Two hydraulic hoses in a common 36 mm sleeve run down behind a cylinder's mounting tower. The cylinder rocks through 75°, so the sleeve slides up and down and must not wander sideways or away from the tower. Design the guide that keeps it there.

The tower is two upright 10 mm steel plates with a 78 mm gap between them. Their rear edges are straight at this height, and the guide can be welded to their inner faces. Datum is these rear edges; the sleeve runs just behind them.

Expect a snagged hose to drag the guide up or down with 200 N. It works outdoors, and nothing on it may chafe the sleeve. 1,000 a year.

A round wire bent into a U has no edge to cut the sleeve, and needs no tool beyond a wire former. It is 8 mm S355, which can be welded straight to the plates.

The bend's centreline radius is 35 mm, so the U is 78 mm wide outside and fits the gap between the plates. Inside it leaves 62 mm for the 36 mm sleeve.

The legs are 40 mm long. About 22 mm of each lies between the plates for the weld. The rest and the bend stand out behind, leaving 49 mm from the plates' edges to the inside of the loop, so the sleeve slides freely.

A 200 N pull puts 100 N on each leg: 100 × 53 / 50 = 106 MPa at the plates' edges, well below yield.

CAD program (CadQuery, mm):

```python
"""Hose guide. z points backward out of the tower, x across its gap; the plates' rear edges are at z = 22."""

import cadquery as cq

TOWER_GAP = 78
GUIDE_D = 8
GUIDE_LEG = 40
GUIDE_R = (TOWER_GAP - GUIDE_D) / 2

path = (
    cq.Workplane("XZ")
    .moveTo(0, 0)
    .lineTo(0, GUIDE_LEG)
    .threePointArc((GUIDE_R, GUIDE_LEG + GUIDE_R), (2 * GUIDE_R, GUIDE_LEG))
    .lineTo(2 * GUIDE_R, 0)
)
wire = cq.Workplane("XY").circle(GUIDE_D / 2).sweep(path)

result = wire
```
